A crimper closes the plastic sleeve of a terminal round the wire's insulation between two jaws, and this is the one that receives the other's tooth. Measure from the midpoint between the jaw pivots, x towards the handles and y towards this jaw's pivot. It turns on a 7.10 mm pin at (0, 11). An adjusting screw at (16, 12.7), with a 4.9 mm neck and a 90° countersunk head of 7.5 mm, sets its angle and can back it off by about 0.75 mm at the die. The die centre is at (-15.7, 0), where the facing tooth is 5.4 mm across its shoulders, 0.3 mm below centre, with a shallow vee between them; the steps beside it lie at y = -2.65. At the tightest setting the die should be about 2.1 mm high. The load is 2.7 kN at the die, the stack leaves 5 mm of thickness, a 4 mm alignment pin stands beside the jaw at (0.5, 0), and a handle begins at x = 24. Yearly need: 8,000.

The sleeve must not squeeze out sideways at any setting, so the notch is deep. Its mouth is at y = -2.35 and its peak 1.1 mm above centre. The tooth's shoulders reach about 2 mm into it at the tightest setting. With both jaws backed off by 0.75 mm they still overlap by about half a millimetre.

The notch is 6.0 mm wide at its shoulders, which leaves the tooth 0.3 mm at each side, and the steps stand 0.3 mm apart. Inside corners have a 1.1 mm radius for the cutter.

The jaw is one 5 mm thickness of 42CrMo4: blanked, drilled, milled along the die edge, hardened, and ground on both faces and in the pivot bore. At the pivot it is about 18.5 mm deep, with the bore 1.6 mm nearer the die edge than the middle, and bending gives 2,700 × 15.7 × 10.3 / 2,330 mm⁴ = 187 MPa at the inner edge. The screw's neck turns in a 5 mm hole, countersunk for its head. The tail ends at x = 21.3, clear of the handle. Between the step and the pivot the edge is cut back, which clears the alignment pin by 1 mm.

CAD program (OpenSCAD, mm):

```openscad
// Notched jaw.

$fn = 96;

INCH = 25.4;
INSULATION_T = 5;
PIVOT = [0, 11];
PIVOT_D = 9 / 32 * INCH;  // hard throughout, so a ring holds the pin at the back
SCREW = [16, 12.7];
SCREW_HEAD_D = 7.5;
SCREW_NECK_D = 5;
NOSE_X = -24;
NOSE_R = 31;
DIE_X = -15.7;
INSULATION_CORNER = [-17, 20];
INSULATION_BACK = [[-1.5, 2.8, 2], [3, 4.5, 10], [21.3, 8.8, 1], [21.3, 19.4, 1], [0, 22.2, 40]];
// insulation die, set for the thinnest wire; half a turn of both jaw screws makes it 3.6 high
DIAMOND_W = 5.7;
DIAMOND_H = 2.2;
DIAMOND_SIDE = 0.6;
STEP_Y = -2.5;
STEP_END = -4;
STEP_GAP = 0.3;
STEP_FLARE = 0.4;
// corners of the die, rounded for the cutter
DIE_INSIDE_R = 1.1;
DIE_OUTSIDE_R = 0.5;

ARC_STEP = 1;  // degrees per facet of the outline
eps = 0.01;

// Half of the insulation diamond, between two steps that nest with the other jaw's. side is 1 at +y, -1 at -y.
function die_edge(side) =
    let (
        half = (DIAMOND_W + side * STEP_GAP) / 2,
        step = STEP_Y + side * STEP_GAP / 2,
        foot = side > 0 ? DIE_OUTSIDE_R : DIE_INSIDE_R,
        top = side > 0 ? DIE_INSIDE_R : DIE_OUTSIDE_R,
        shoulder = side * DIAMOND_SIDE / 2
    )
    [
        [NOSE_X, step, 0],
        [DIE_X - half - STEP_FLARE, step, foot],
        [DIE_X - half, shoulder, top],
        [DIE_X, side * DIAMOND_H / 2, DIE_INSIDE_R],
        [DIE_X + half, shoulder, top],
        [DIE_X + half + STEP_FLARE, step, foot],
        [STEP_END, step, DIE_INSIDE_R]
    ];

function xy(p) = [p[0], p[1]];
function unit(v) = v / norm(v);

// Points from start around center, both ends included.
function arc(center, start, sweep) =
    let (
        v = start - center,
        r = norm(v),
        a = atan2(v[1], v[0]),
        n = ceil(abs(sweep) / ARC_STEP)
    )
    [for (i = [0:n]) center + r * [cos(a + sweep * i / n), sin(a + sweep * i / n)]];

// Corner b between a and c, rounded to radius r.
function fillet(a, b, c, r) =
    let (
        u = unit(a - b),
        v = unit(c - b),
        half = acos(u * v) / 2,
        center = b + unit(u + v) * r / sin(half),
        turn = sign(cross(b - a, c - b)) * (180 - 2 * half)
    )
    arc(center, b + u * r / tan(half), turn);

// Arc of radius r from a to b, with its center on the left for side 1, on the right for -1.
function radius_arc(a, b, r, side) =
    let (
        d = b - a,
        half = norm(d) / 2,
        center = (a + b) / 2 + side * sqrt(r * r - half * half) * unit([-d[1], d[0]])
    )
    arc(center, a, side * 2 * asin(half / r));

side = 1;

corners = concat(
    die_edge(side),
    [for (p = INSULATION_BACK) [p[0], side * p[1], p[2]]],
    [[INSULATION_CORNER[0], side * INSULATION_CORNER[1], 0]]
);
last = len(corners) - 1;

module jaw() {
    linear_extrude(INSULATION_T)
        polygon(concat(
            [for (i = [1:last - 1])
                each fillet(xy(corners[i - 1]), xy(corners[i]), xy(corners[i + 1]), corners[i][2])],
            radius_arc(xy(corners[last]), xy(corners[0]), NOSE_R, side)
        ));
}

difference() {
    jaw();

    translate([PIVOT[0], side * PIVOT[1], -eps])
        cylinder(d = PIVOT_D, h = INSULATION_T + 2 * eps);

    translate([SCREW[0], side * SCREW[1], 0]) {
        translate([0, 0, -eps])
            cylinder(d = SCREW_NECK_D, h = INSULATION_T + 2 * eps);
        translate([0, 0, INSULATION_T - SCREW_HEAD_D / 2])
            cylinder(r1 = 0, r2 = SCREW_HEAD_D / 2 + eps, h = SCREW_HEAD_D / 2 + eps);
    }
}
```
